Cardboard dust settles on the 12 mm stainless tube of our cylinder, and the slider mustn't drag it under its bearings. Design the wiper for the slider's ends; 6,000 a year.

Zero is the bearing ring's flat face. An aluminium spacer faces it, with a recess 17.3 mm across whose floor is 1.6 mm from zero; tolerances make that 1.4 to 1.85. Beyond the floor the spacer's bore is 14.4 mm, and at 2.8 mm comes a retaining ring that you mustn't touch.

The part clamped between floor and bearing ring also has to push the bearing ring inward at every one of those heights. Even so, wiping force must stay low and steady, since the cylinder starts at 1.8 bar. The tube is greased. Speed is up to 400 mm/s, at -10 to 60 °C.

Two jobs pull against each other: a rim that is clamped hard and a lip that presses lightly. I separate them with a thin web.

The rim is 17 x 15 and 2.0 high. It is squeezed by 0.4 mm at nominal height and still by 0.15 at the largest, so it always pushes. The web is 0.7 thick and leaves the rim at mid-height, where squeezing from both faces doesn't tip it. The lip's force therefore barely changes with the clamping.

The wiping edge is 11.6 free on the 12 mm tube, 0.2 mm of interference a side. It leans outward, toward the dust, and its mouth opens to 12.2 so that the tube enters without folding it. At 2.7 high the lip ends short of the retaining ring. Compression-moulded nitrile stands the grease, and the flash lies clear of the edge.

The model, in CadQuery:

```python
"""Scraper. Drawn free: spacer and wear ring squeeze its rim, and the tube spreads its lip."""

import cadquery as cq

SCRAPER_D, SCRAPER_RIM_BORE, SCRAPER_RIM_H = 17, 15, 2  # the rim, squeezed 20%
SCRAPER_WEB, SCRAPER_L = 0.7, 2.7  # the web leaves the rim at mid-height, so the squeeze doesn't tip the lip
LIP_HEEL_D, LIP_ROOT_D, LIP_TIP_D = 13.3, 14.3, 13.4
LIP_D, LIP_MOUTH_D = 11.6, 12.2  # the wiping edge, and its lead-in, which opens wider than the tube


def revolved(*corners):
    """The ring revolved about Z from (diameter, z) corners."""
    points = [(d / 2, z) for d, z in corners]
    return cq.Workplane("XZ").polyline(points).close().revolve(360, (0, 0), (0, 1))


def flat_ring(outside, bore, thickness):
    return cq.Workplane("XY").circle(outside / 2).circle(bore / 2).extrude(thickness)


below, above = (SCRAPER_RIM_H - SCRAPER_WEB) / 2, (SCRAPER_RIM_H + SCRAPER_WEB) / 2
scraper = flat_ring(SCRAPER_D, SCRAPER_RIM_BORE, SCRAPER_RIM_H)
# web and lip
scraper = scraper.union(revolved(
    (LIP_HEEL_D, below), (SCRAPER_RIM_BORE, below), (SCRAPER_RIM_BORE, above), (LIP_ROOT_D, above),
    (LIP_TIP_D, SCRAPER_L), (LIP_MOUTH_D, SCRAPER_L), (LIP_D, SCRAPER_L - (LIP_MOUTH_D - LIP_D) / 2)))

result = scraper
```
